In a walking clockwork toy, each leg's upper end slides on a fixed guide; design that guide, which must also keep the motor's top from swaying sideways. All distances run outward from the toy's middle plane. A 1.5 mm steel pin, knurled at both ends, carries the guide and ends at 11 mm, its last 0.3 mm chamfered. The motor's pad ends at 6.35 mm, the leg's 0.5 mm steel plate lies from 6.5 to 7.0 mm, and the torso's side begins at 19.75 mm.

The leg has a slot 3.05 mm wide, which moves 3 mm up and down 1.5 times a second and tilts 3 degrees each way, with up to 4 N on its flanks when someone holds the legs and winds hard. A 5.2 mm sleeve turns on an axis 7 mm below the pin. The place is dry or lightly oiled, and 100,000 are needed a year.

Three jobs lie along one axis: a slide for the leg, a fence that keeps the leg on it, and a strut to the torso's side. One acetal moulding does all three. It needs no oil, and 4 N on 2.8 × 0.5 mm is only 3 N/mm².

The slide is a 2.8 mm spigot, 0.8 mm long, which leaves the leg 0.25 mm of play in its slot and 0.15 mm on each face. A flange 5 mm across and 0.8 mm thick closes it off, wide enough to overlap the slot on both sides and still clear the sleeve below.

From there a 4.2 mm tube runs out to 19.69 mm, just short of the torso's side. It tapers by 1 degree for the mould, and its bore opens to 2.2 mm beyond the pin's end.

The bore grips the pin with 0.03 mm of interference from the flange outward, over 3.55 mm up to the pin's chamfer. Under the thin spigot it is opened to 1.6 mm, so the press fit can't swell the sliding face.

The part in build123d (millimetres):

```python
"""Guide bush. Pressed on the guide pin up to the motor's pad. The leg's fork slides on its spigot behind the flange,
and its tube reaches the torso's side and steadies the top of the motor."""

from build123d import *

TIN = 0.25                  # tinplate
PLATE = 0.5                 # plated strip of legs, arms and motor
LAP = 0.03                  # room for the varnish between two sheets
FIT = 0.03                  # interference on the pin's knurl
PIVOT_PLAY = 0.1            # clearance round the pin under the spigot, on diameter
END_PLAY = 0.15             # at each end
TORSO_W = 40
DRAFT = 1
LEG_Y = 6.5
GUIDE_D, GUIDE_HALF, GUIDE_FLANGE, GUIDE_TUBE = 2.8, 11, (5, 0.8), (4.2, 2.2)
MOTOR_Y = 5.1
PAD_H = 0.75
PIN_D = 1.5
MOTOR_OUT = MOTOR_Y + PLATE
SIDE_IN = TORSO_W / 2 - TIN


def turned(steps, bore=0.0):
    """A round piece from (diameter, from, to) steps along z."""
    with BuildPart(mode=Mode.PRIVATE) as piece:
        with BuildSketch(Plane.XZ):
            for diameter, low, high in steps:
                with Locations((bore / 2, low)):
                    Rectangle((diameter - bore) / 2, high - low, align=Align.MIN)
        revolve(axis=Axis.Z)
    return piece.part


GUIDE_FLANGE_Y = LEG_Y + PLATE + END_PLAY

pad, tube, end = MOTOR_OUT + PAD_H, GUIDE_FLANGE_Y + GUIDE_FLANGE[1], SIDE_IN - 2 * LAP
with BuildPart() as bush:
    add(turned([(GUIDE_D, pad, GUIDE_FLANGE_Y)], PIN_D + PIVOT_PLAY))
    add(turned([(GUIDE_FLANGE[0], GUIDE_FLANGE_Y, tube)]))
    with BuildSketch(Plane.XY.offset(tube)):
        Circle(GUIDE_TUBE[0] / 2)
    extrude(amount=end - tube, taper=DRAFT)
    with BuildSketch(Plane.XY.offset(GUIDE_HALF)):
        Circle(GUIDE_TUBE[1] / 2)
    extrude(amount=end - GUIDE_HALF, taper=-DRAFT, mode=Mode.SUBTRACT)
    Cylinder((PIN_D - FIT) / 2, TORSO_W, mode=Mode.SUBTRACT)

result = bush.part
```
